A robot's forearm carries a belt drive on its flat flank. This cover closes it in. 300 a year, dry indoor use, knocks but no working load.

Datum: the wrist axis on the flank; u runs rearward, v up, heights outward (mm).
- Flank outline to match: radius 41 about (0, 0); 6 mm corners centred (145, 37) and (145, -28.5); straight top and rear; underside hollow, radius 400 about (95, -432).
- Tapped M3 holes: (44, 36.5), (44, -30.5), (97, -27), (97, 37.5), (49, 3).
- Pulleys at (0, 0) and (121.3, 7); the highest point is 16.5. The belt's teeth run 9.9 either side of the line between them, at heights 9 to 15.
- Another link folds past: stay below 24.
- Painted aluminium castings adjoin it, and it should look like one of them.

It must match the castings beside it and follow a curved outline, so it is sand-cast in A356, then faced and drilled. A pattern suits 300 a year.

The height follows from the drive: 16.5 mm of pulley, 1.2 clearance and a 3.3 roof make 21. Seven low ribs stand 0.8 proud, 21.8 in all, under the 24 limit. The sides are nearly straight for 10 mm, then lean in to a smaller crown.

Four screws sit about 5 mm from the edge. A closed 7 mm well there would leave only some 1.5 mm of metal, so each well runs out through the rim as a notch, with its seat 7 mm above the joint.

The fifth screw falls between the two runs of the belt. Its boss widens toward the roof but is still only about 8.3 mm in radius at the belt's outer edge, inside the 9.9 available. A stepped dish surrounds its well.

The part in CadQuery (millimetres):

```python
"""Forearm belt cover."""

import math
import cadquery as cq

COVER_WALL = 3.3
STOCK = 2  # on cast faces that are machined
DRAFT = math.tan(math.radians(1.5))
CLEARANCE = {3: 3.4, 4: 4.5, 8: 9, 10: 10.2}
FOREARM_SEAM = [(0, 0, 41), (95, -432, -400), (145, -28.5, 6), (145, 37, 6)]
FOREARM_CROWN = [(0, 0, 20), (75, -415, -400), (139, -7, 6), (139, 20, 6)]
FOREARM_KNEE, FOREARM_COVER = 10, 21
FOREARM_COVER_HOLES = [(44, 36.5), (44, -30.5), (97, -27), (97, 37.5), (49, 3)]
DISH = ((24, 1.6), (13, 3.5))  # diameter and depth of the steps round the middle screw
COVER_RIBS = [((20, 22), (62, 22)), ((20, -16), (90, -11)), ((31, -25), (45, -11)), ((63, 6), (98, 24)), ((66, 25), (88, 35)), ((71, -25), (75, -16)), ((84, -25), (88, -15.5))]
COVER_RIB, COVER_RIB_R = 0.8, 1.5
COVER_BOSS_D = 9
WELL_D, NOTCH = 7, 11  # wells at a rim run out through it
WAYS_OUT = [91, -83, -90, 91]  # from each screw at the rim to the nearest place on the seam, in degrees
SEAT = 7  # height of the screws' seats


def polar(r, angle):
    return r * math.cos(math.radians(angle)), r * math.sin(math.radians(angle))


def arcs(chain, inset=0):
    """Start, middle and end of each arc of an outline."""
    normals = []
    for (u0, v0, r0), (u1, v1, r1) in zip(chain, chain[1:] + chain[:1]):
        normals.append(math.atan2(v1 - v0, u1 - u0) - math.acos((r0 - r1) / math.hypot(u1 - u0, v1 - v0)))
    found = []
    for k, (u, v, r) in enumerate(chain):
        start, end = normals[k - 1], normals[k]
        sweep = (end - start) % math.tau if r > 0 else -((start - end) % math.tau)
        found.append([(u + (r - inset) * math.cos(start + sweep * t), v + (r - inset) * math.sin(start + sweep * t)) for t in (0, 0.5, 1)])
    return found


def outline(chain, level=0, inset=0):
    corners = arcs(chain, inset)
    path = cq.Workplane("XY", origin=(0, 0, level)).moveTo(*corners[0][0])
    for arc, following in zip(corners, corners[1:] + corners[:1]):
        path = path.threePointArc(arc[1], arc[2]).lineTo(*following[0])
    return path.wire().val()


def lofted(sections):
    """A ruled body through sections (outline, level, inset)."""
    return cq.Workplane(obj=cq.Solid.makeLoft([outline(*section) for section in sections], True))


def tapered(chain, start, end, true_at):
    """A prism with draft: true to its outline at one level, and narrowing toward its end."""
    return lofted([(chain, level, DRAFT * (level - true_at)) for level in (start, end)])


def cover_skin():
    dome = lofted([(FOREARM_SEAM, -STOCK, -0.1), (FOREARM_SEAM, FOREARM_KNEE, 0.4), (FOREARM_CROWN, FOREARM_COVER, 0)])
    raised = dome.translate((0, 0, COVER_RIB))
    skin = dome
    for ends in COVER_RIBS:
        rib = tapered([(*end, COVER_RIB_R) for end in ends], FOREARM_KNEE - 1, FOREARM_COVER + 2, FOREARM_COVER)
        skin = skin.union(rib.intersect(raised))
    return skin


def cover_core():
    roof = FOREARM_COVER - COVER_WALL
    core = lofted([(FOREARM_SEAM, -STOCK - 1, COVER_WALL - 0.1), (FOREARM_SEAM, FOREARM_KNEE - 1.9, COVER_WALL + 0.3), (FOREARM_CROWN, roof, 2)])
    for k, (u, v) in enumerate(FOREARM_COVER_HOLES):  # screw bosses
        spread = 10 if k == len(FOREARM_COVER_HOLES) - 1 else FOREARM_COVER / 10
        boss = cq.Solid.makeCone(COVER_BOSS_D / 2, (COVER_BOSS_D + spread) / 2, FOREARM_COVER + STOCK + 2, cq.Vector(u, v, -STOCK - 2), cq.Vector(0, 0, 1))
        core = core.cut(cq.Workplane(obj=boss))
    return core


cover = cover_skin().cut(cover_core())

# joint face
cover = cover.cut(cq.Workplane("XY").rect(400, 200).extrude(-STOCK - 2))

# screw holes
cover = cover.cut(cq.Workplane("XY").pushPoints(FOREARM_COVER_HOLES).circle(CLEARANCE[3] / 2).extrude(SEAT + 0.5))

# dish
for d, depth in DISH + ((WELL_D, FOREARM_COVER - SEAT),):
    step = cq.Workplane("XY", origin=(0, 0, FOREARM_COVER)).moveTo(*FOREARM_COVER_HOLES[-1]).circle(d / 2).extrude(-depth)
    cover = cover.cut(step)

# screw notches
for (u, v), way in zip(FOREARM_COVER_HOLES[:-1], WAYS_OUT):
    du, dv = polar(NOTCH / 2, way)
    notch = (
        cq.Workplane("XY", origin=(0, 0, SEAT))
        .moveTo(u + du, v + dv)
        .slot2D(NOTCH + WELL_D, WELL_D, way)
        .extrude(FOREARM_COVER - SEAT)
    )
    cover = cover.cut(notch)

result = cover
```
